Behind the bed of our laser cutter the frame is open. Please close it with a cover that a fitter can take off with a hand tool to reach the lines below.

Datum: x from the machine's centre line, y from its front face, z from the floor. Four tubes frame the opening, all with their tops at z = 725. The front one lies at y = 2490 to 2530 and carries an upright bar that ends at y = 2516. The rear one lies at y = 3108 to 3148, with M5 threads at x = -600, 0 and 600, y = 3128. The side ones lie at x = 792 to 832, left and right.

An emergency stop button for a 22 mm hole goes at x = -700, y = 3050; its yellow disc is 60 across, and its moulded lead runs down from it and is tied to the frame. The gantry passes overhead, never lower than z = 741, and over the button never lower than z = 930. Nothing stands on the cover, but spatter and dust land on it. One per machine, 80 a year.

With tubes under all four edges and no load to carry, a flat sheet is enough and needs no folds. It is DC01, 2 mm thick, laser-cut and powder coated. Its top at z = 727 stays 14 mm under the gantry's lowest point.

It measures 1616 x 631.5 mm. The front edge starts 0.5 mm behind the upright bar and laps the front tube by 13.5 mm. The sides lap their tubes by 16 mm each, and the rear edge ends flush with the rear tube at y = 3148.

Three 5.5 mm holes along the rear take M5 screws. A fitter undoes these and lifts the sheet. The front edge just lies on its tube.

An unbroken lead would hold the sheet to the frame: it runs through the button's closed hole, with the 60 mm disc above and the ties below. So I've asked the wiring's designer for an M12 plug and socket in the lead, under the sheet, with 200 mm of slack to reach them. Until the lead has them, the sheet can't be taken away. With them, the fitter lifts the rear edge, parts the plug by hand and takes the sheet off with the button on it. The plug is about 15 mm across, so it passes through the button's hole when the button is fitted.

The button's hole is cut at 22.4 mm, so that it is still open enough once coated.

The part in build123d (millimetres):

```python
"""Rear deck. y = 0 is the machine's rear face, 3150 behind its front face; z = 0 is the sheet's underside, 725 above the floor."""

from build123d import *

BASE_L = 3150
SKIN = 2
DECK_STOP = (-700, BASE_L - 100)
CLEAR = {3: 3.4, 4: 4.5, 5: 5.5, 6: 6.6, 8: 9, 10: 11}
BUTTON_HOLE = 22.4
BED_Y = 110
TILE = 800
SEAMS = [BED_Y + k * TILE for k in range(4)]
BEARER_W = 40
RIM_T = 6
APRON_W = 1616
DECK_SCREWS, DECK_SCREW_Y = (-600, 0, 600), SKIN + BEARER_W / 2
DOWN = (0, 0, -1)
LOW = (Align.CENTER, Align.CENTER, Align.MIN)
CUT = Mode.SUBTRACT


def about(size, middle=0):
    return middle - size / 2, middle + size / 2


def facing(point, way, x=None):
    """A place whose z axis points along way."""
    return Plane(point, x_dir=x, z_dir=way).location


def slab(xs, ys, zs, mode=Mode.ADD):
    with Locations((sum(xs) / 2, sum(ys) / 2, sum(zs) / 2)):
        Box(abs(xs[1] - xs[0]), abs(ys[1] - ys[0]), abs(zs[1] - zs[0]), mode=mode)


def drill(points, d, depth, way=DOWN, mode=CUT):
    with Locations(*[facing(p, way) for p in points]):
        Cylinder(d / 2, depth, align=LOW, mode=mode)


with BuildPart() as part:
    slab(about(APRON_W), (SEAMS[-1] + RIM_T + 0.5 - BASE_L, -SKIN), (0, SKIN))
    drill([(x, -DECK_SCREW_Y, SKIN) for x in DECK_SCREWS], CLEAR[5], SKIN)
    drill([(DECK_STOP[0], DECK_STOP[1] - BASE_L, SKIN)], BUTTON_HOLE, SKIN)  # 22 hole

result = part.part
```
